This cam follows an actuator's rod over 250 mm and turns two limit-switch levers, 25° at each end of the stroke. It runs dry in an aluminium track 13 mm deep and 18 high, which starts 2 mm from the rail's back and opens sideways, opposite that back, through a 14 mm high mouth in a 2 mm lip. The lever pivots lie 31.5 mm from that back and 276 mm apart; the levers, 30 mm long at the rear and 36 at the front, both point forward along the stroke and rest 45.5° and 42.8° into the rail, measured from pivot to roller. The front lever's 3.5 mm rod is bent 29 mm from its pivot, so that its roller lies 16° further in than the rod's straight part. Their rollers, 7 across and 5 wide, are centred 3.7 mm above the track's middle, and 5 mm past each end they may turn 30° at most. An M6 pull rod arrives from the front, 11 mm from the rail's back and 4 mm below the middle. Dusty site; 400 a year.

Acetal slides on aluminium without grease, and at 400 a year it is milled from a block.

The height is shared. The lower half is a plain guide, 74 long, with the M6 thread in it, 22 deep. The ramps lie only in the upper half, where the rollers run.

The top stands 20 mm from the rail's back. A roller on it turns its lever by exactly 30°, so overrun cannot force the switch. The rear lever points at the oncoming cam, and a steep face would jam it; that ramp starts at 10° and steepens along an 85 mm radius as the lever yields. The front lever trails, so a straight 45° ramp does; the bend in its rod keeps it off the ramp's top edge, which a straight rod would strike.

With both levers at 25° the rollers stand 282 mm apart. Less the 250 mm stroke, the two ramps must hold roller centres 32 mm apart, and with the ramps' own run that fixes the 74 mm length. The body has 0.3 mm of play on each side in the track, 0.6 in all.

The part in CadQuery (millimetres):

```python
"""Cam slider. Slides in the rail's track; its ramps lift the switch rollers 13 and 16 from the track's back out of the mouth."""

from math import asin, ceil, cos, degrees, radians, sin, sqrt
import cadquery as cq

COARSE = {3: 0.5, 4: 0.7, 5: 0.8, 6: 1, 8: 1.25, 12: 1.75}  # pitches
STROKE = 250  # between the places where the rod has run out; each switch trips 3 to 5 before, and slides to be set
RAIL_X = 46
RAIL_W = 17
RAIL_WALL = 2
TRACK = (9, 27)  # floor and roof of the cam's track
MOUTH = 14
FOLLOWER_D, FOLLOWER_X, FOLLOWER_DROP = 6, 57, 4  # it runs low in the track, under the rollers
FOLLOWER_IN = 18
SWITCH_X, SWITCHES_Y = 77.5, (87, 363)  # the levers' pivots
ROLLER_D = 7
LEVERS_L = (30, 36)  # from pivot to roller, rear and front
LEVER_SWING, LEVER_SET = 30, 25  # the switches trip at 20 degrees; the cam turns them by 25 at the ends of the stroke, and by 30 at the hard stops
CAM_TOP, CAM_PLAY, CAM_LEDGE = RAIL_W + 3, 0.3, 0.6
CAM_BACK = RAIL_WALL + CAM_PLAY
LEVERS_FREE = [degrees(asin((SWITCH_X - RAIL_X - CAM_TOP - ROLLER_D / 2) / length)) + LEVER_SWING for length in LEVERS_L]
ROLLERS = [(SWITCH_X - RAIL_X - length * sin(radians(free - LEVER_SET)), y + length * cos(radians(free - LEVER_SET)))
           for y, length, free in zip(SWITCHES_Y, LEVERS_L, LEVERS_FREE)]  # their centres at the ends of the stroke, x from the rail's back
RAMP_TOE, RAMP_START, RAMP_R = 6, 10, 85  # the rear ramp meets its lever head on, so it starts at 10 degrees and steepens as the lever gives way
RAMP_X, RAMP_Y = RAMP_TOE + RAMP_R * cos(radians(RAMP_START)), -RAMP_R * sin(radians(RAMP_START))  # its centre
FRONT_TOE = CAM_BACK + 1  # the front ramp rises from here at 45 degrees
CAM_Y = ROLLERS[0][1] - RAMP_Y - sqrt((RAMP_R - ROLLER_D / 2) ** 2 - (RAMP_X - ROLLERS[0][0]) ** 2)
CAM_L = ceil(sum(ROLLERS[1]) - ROLLER_D / sqrt(2) - FRONT_TOE - STROKE - CAM_Y)


def drilled(d, depth, core):
    """A blind hole with the drill's point, downward from z = 0; a tapped one names its core."""
    outline = [(0, 0), (d / 2, 0), (d / 2, -depth), (core / 2, -depth), (0, -depth - 0.3 * core)]
    return cq.Workplane("XZ").polyline(outline).close().revolve(360, (0, 0), (0, 1))


CAM_SHOULDER, CAM_LOBE = RAIL_W - RAIL_WALL - CAM_PLAY, CAM_LEDGE + 0.3  # the lobe stands out of the rail only above this height
CAM_H, CAM_NOSE = TRACK[1] - TRACK[0] - 2 * CAM_PLAY, MOUTH - 0.6
CAM_TAP = FOLLOWER_IN + 4

cam = (
    cq.Workplane("XY", origin=(CAM_BACK, 0, 0))
    .box(CAM_TOP - CAM_BACK, CAM_L, CAM_H, centered=(False, False, True))
    .edges("|Z and <X")
    .chamfer(1)
)
for way in (1, -1):
    cam = cam.cut(
        cq.Workplane("XY", origin=(CAM_SHOULDER, 0, way * (CAM_NOSE + CAM_H) / 2))
        .box(RAIL_W, CAM_L, CAM_H, centered=(False, False, True))
    )
cam = cam.cut(
    cq.Workplane("XY", origin=(RAIL_W, 0, CAM_LOBE - CAM_H))
    .box(RAIL_W, CAM_L, CAM_H, centered=False)
)

ramps = (
    cq.Workplane("XY", origin=(0, 0, CAM_LEDGE))
    .moveTo(RAMP_X, RAMP_Y)
    .circle(RAMP_R)
    .polyline([(FRONT_TOE, CAM_L), (CAM_TOP, CAM_L - CAM_TOP + FRONT_TOE), (CAM_TOP, CAM_L)])
    .close()
    .extrude(CAM_H)
)
cam = cam.cut(ramps)

follower_hole = (
    drilled(FOLLOWER_D, CAM_TAP, FOLLOWER_D - COARSE[FOLLOWER_D])
    .rotate((0, 0, 0), (1, 0, 0), -90)
    .translate((FOLLOWER_X - RAIL_X, CAM_L, -FOLLOWER_DROP))
)
cam = cam.cut(follower_hole)

result = cam
```
